An 8 mm zinc-plated steel rod slides 10 mm through a sheet-metal wall, and must not bind when pushed sideways.

Datum is the face of the wall from which the bush is fitted. The wall is 2 mm powder-coated steel. One side of the cart has a round 10.3 mm hole, the other a slot 10.3 mm high and 15.3 mm long; the same bush serves both. A cross pin in the rod, 2.5 mm thick and 14 mm long, comes to rest against the bush under a spring force of about 7 N. Lifting the cart's tub presses the rod across the bush with 185 N.

It must go in by thumb, before the rod, with no fastener. Grit and rain are normal. We need two per cart, 100,000 a year.

The bush has to shrink to enter and then stay put. It is moulded in acetal, which is springy and slides on zinc without grease, with a 3 mm slit from end to end.

The 10 mm body carries a barb of 10.8 mm that sits 0.3 mm behind the 2 mm wall. Passing the 10.3 mm hole closes the slit by about 1.6 mm. Once the rod is in, the 8.3 mm bore can close by only 0.3 mm, so the barb stays at 10.5 mm or more and cannot come back out. In the slot, fit the bush with its slit facing along the slot. With the slit turned to a long edge, and closed to about 2 mm, the barb is only about 10.4 mm high: it still holds, but by a mere 0.1 mm.

A 12 mm flange, 1.5 mm thick, seats on the wall and takes the cross pin. The whole bush is 5.7 mm long, but the wall backs only 2 mm of it, so 185 N on the 8 mm rod is up to about 12 MPa there. Acetal yields at some 65 MPa. The wall is only 0.85 mm, which lets a thumb close it.

The part in FreeCAD (millimetres):

```python
"""Latch bush. Snaps into the sheet-metal wall, whose face on the fitting side is z = 0, with the flange above and the barb below, and keeps the rod sliding when it is pushed sideways.
It is slit from end to end, so that it closes to let the barb pass; the rod then holds it open."""

import FreeCAD as App
import Part
from FreeCAD import Vector

SHEET_T = 2
EYELET_D = 10
EYELET_L = 4.2
EYELET_FLANGE = 12
EYELET_T = 1.5
EYELET_BARB = 0.4
EYELET_SLIT = 3
GUIDE_BORE = 8.3


bore, out, catch = GUIDE_BORE / 2, EYELET_D / 2, -SHEET_T - 0.3
profile = [(bore + 0.06, EYELET_T), (bore, -EYELET_L), (out - 0.2, -EYELET_L), (out + EYELET_BARB, catch - 0.4), (out + EYELET_BARB, catch),
           (out, catch), (out, 0), (EYELET_FLANGE / 2, 0), (EYELET_FLANGE / 2, EYELET_T)]
wire = Part.makePolygon([Vector(0, r, z) for r, z in profile + profile[:1]])
bush = Part.Face(wire).revolve(Vector(0, 0, 0), Vector(0, 0, 1), 360)
slit = Part.makeBox(EYELET_SLIT, EYELET_FLANGE, 2 * EYELET_L, Vector(-EYELET_SLIT / 2, 0, -EYELET_L))

result = bush.cut(slit)
Part.show(result)
```
